- Two of these form the backbone of a carton gripper, one along each side. 120 a year.
- Datum: the gripper's top face. A 10 mm aluminium plate, 470 long and 420 wide, lies under it, and this part hangs beneath the plate, flush with its long edge.
- The underside carries a size 25 guide rail, 520 long, with M6 screws at 60 pitch. The rail's seat must be 100 below the datum, so that air cylinders fit between plate and jaws.
- Both ends need a cover; one cover also carries a valve block.
- The jaws squeeze with 980 N, shared by two sides, 330 below the rail's seat. The air cylinders pull them together 30 above that seat.
- Customers' cartons differ, so fittings must be easy to move.

The plate's underside is at 10 and the rail's seat at 100, so the part is 90 deep. Slotted aluminium profile of 45 x 90 is stock at just that depth, and needs only sawing and threads in its ends.

Slots of 10 mm run along all four sides. Nuts slide in the top one for the plate and in the bottom one for the rail, at any pitch, so the profile has no cross holes and fittings can be moved later. The rail's base is 23 wide and bridges the slot on both lips.

Each profile takes half the squeeze. From the cylinders' pull down to the carton the lever is 30 + 330 = 360: 490 N x 0.36 m = 176 N m, which tries to tilt the jaws along its length. Standing on edge, 90 deep, it has its stiff side to that load.

It is 560 long, 20 more than the rail at each end. The two round cores of the section are tapped M8, 20 deep, at both ends, and take the covers and the valve block without brackets.

CAD program (FreeCAD, mm):

```python
"""Clamp profile. Its length runs along z and y points up; the origin is its middle, 55 below the gripper's top face."""

import FreeCAD as App
import Part
from FreeCAD import Vector


def grid(xs, ys):
    return [(x, y) for x in xs for y in ys]


def pair(half, middle=0):
    return middle - half, middle + half


PROFILE_W = 45
PROFILE_H = 90
PROFILE_L = 560
SLOT = 10
SLOT_LIP = 4
UP = Vector(0, 0, 1)
DOWN = Vector(0, 0, -1)


def drill(shape, spots, z, direction, d, depth):
    return shape.cut([Part.makeCylinder(d / 2, depth, Vector(x, y, z), direction) for x, y in spots])


def prism(points):
    """The closed outline, extruded over the length of the profile."""
    corners = [Vector(x, y, -PROFILE_L / 2) for x, y in points]
    return Part.Face(Part.makePolygon(corners + corners[:1])).extrude(Vector(0, 0, PROFILE_L))


def profile_outline():
    """The 45 x 90 slotted profile, slot 10."""
    w, h = PROFILE_W / 2, PROFILE_H / 2
    slot = [(-SLOT / 2, 0), (-SLOT / 2, SLOT_LIP), (-10, SLOT_LIP), (-10, 10), (-6, 14.5), (6, 14.5), (10, 10), (10, SLOT_LIP), (SLOT / 2, SLOT_LIP), (SLOT / 2, 0)]
    half = [(-w + 2, -h), *[(u, v - h) for u, v in slot], (w - 2, -h), (w, 2 - h), *[(w - v, u + at) for at in pair(w) for u, v in slot], (w, h - 2)]
    return half + [(-u, -v) for u, v in half]


PROFILE_CORES, PROFILE_VOID = grid([0], pair(PROFILE_W / 2)), [(-19, -9), (19, -9), (19, 9), (-19, 9)]

bar = prism(profile_outline()).cut(prism(PROFILE_VOID))
bar = drill(bar, PROFILE_CORES, -PROFILE_L / 2, UP, 6.8, PROFILE_L)
for z, direction in ((PROFILE_L / 2, DOWN), (-PROFILE_L / 2, UP)):
    bar = drill(bar, PROFILE_CORES, z, direction, 8, 20)

result = bar
Part.show(result)
```
